- One side of the rim for a 3.50-8 tyre with a tube, on a robot's wheel motor.
- Datum: wheel axis, z = 0 in the tyre's mid-plane; this half lies at positive z.
- Tyre: bead seat 202.4 mm in diameter, inner face of the flange at z = 25.4. Staff change tyres with hand levers.
- Motor: a steel ring 168 mm outside, reaching to z = 31. A land on it, 169 mm across, ends at z = 2 and is the stop.
- An opposite half, 3,000 a year as well, meets it across the land and can share its tooling.
- Loads: 4.4 kN upward from a kerb; 1,050 N sideways at the tread when the robot turns on the spot.
- Wet, gritty paths.
- 3,000 a year.

A round sheet shape at 6,000 a year, both halves counted, is too few for a set of press tools, so it is spun over one form. The sheet is S355, 2.5 mm thick, which also welds to the motor's steel ring.

From the ring outward, the profile has a well, a step, the bead seat and a flange whose lip curls over by 75°. The bends have a middle radius of 4.5 mm.

The well makes tyre changes possible. Its floor lies at radius 86.7 mm. With one side of the bead down there, the other side reaches 202.4 - 86.7 = 115.7 mm, past the flange's 110.5 mm.

The bore is 168.4 mm, so the half slides on with 0.4 mm of play. Its edge butts on the land, which covers only the lowest part of the sheet; the rest is free for the weld.

The part in build123d (millimetres):

```python
"""Rim half."""

import math
from build123d import *

BEAD_SEAT_D = 202.4  # ETRTO, 8 inch
RIM_W = 50.8
RIM_T = 2.5
RIM_BEND = 4.5
FLANGE_R, FLANGE_Z = 109.3, 31
FLANGE_CURL = 75
WELL_Z, WELL_TOP_Z = 8.5, 13
RIM_PLAY = 0.4  # across the rotor ring
RING_OD = 168
LAND_W = 4


def tan(degrees):
    return math.tan(math.radians(degrees))


def section(points, plane=Plane.XZ):
    """A closed outline; a third number rounds that corner."""
    with BuildSketch(plane) as outline:
        Polygon(*[p[:2] for p in points], align=None)
        for u, v, radius in (p for p in points if len(p) == 3):
            fillet(outline.vertices().sort_by_distance((u, v, 0))[0], radius)
    return outline.sketch


WELL_R = (RING_OD + RIM_PLAY) / 2 + RIM_T


def rim_line(side):
    """The sheet's middle (0), its tyre side (1) or its motor side (-1), from the weld to the flange's edge."""
    seat, flange = (BEAD_SEAT_D - RIM_T) / 2, (RIM_W + RIM_T) / 2
    well = WELL_R - RIM_T / 2
    corners = [Vector(*p) for p in [(well, LAND_W / 2), (well, WELL_Z), (seat - (flange - WELL_TOP_Z) * tan(3), WELL_TOP_Z), (seat, flange),
                                    (FLANGE_R - (FLANGE_Z - flange) / tan(FLANGE_CURL), flange), (FLANGE_R, FLANGE_Z)]]
    ways = [(b - a).normalized() for a, b in zip(corners, corners[1:])]
    points = []
    for corner, before, after in zip(corners, ways[:1] + ways, ways + ways[-1:]):
        mitre = (before + after) / (1 + before.dot(after)) * side * RIM_T / 2
        turn = before.cross(after).Z
        radius = (RIM_BEND + math.copysign(RIM_T / 2, turn) * side,) if turn else ()
        points.append((corner.X + mitre.Y, corner.Y - mitre.X, *radius))
    return points


with BuildPart() as rim:
    revolve(section(rim_line(1) + rim_line(-1)[::-1]), Axis.Z)

result = rim.part
```
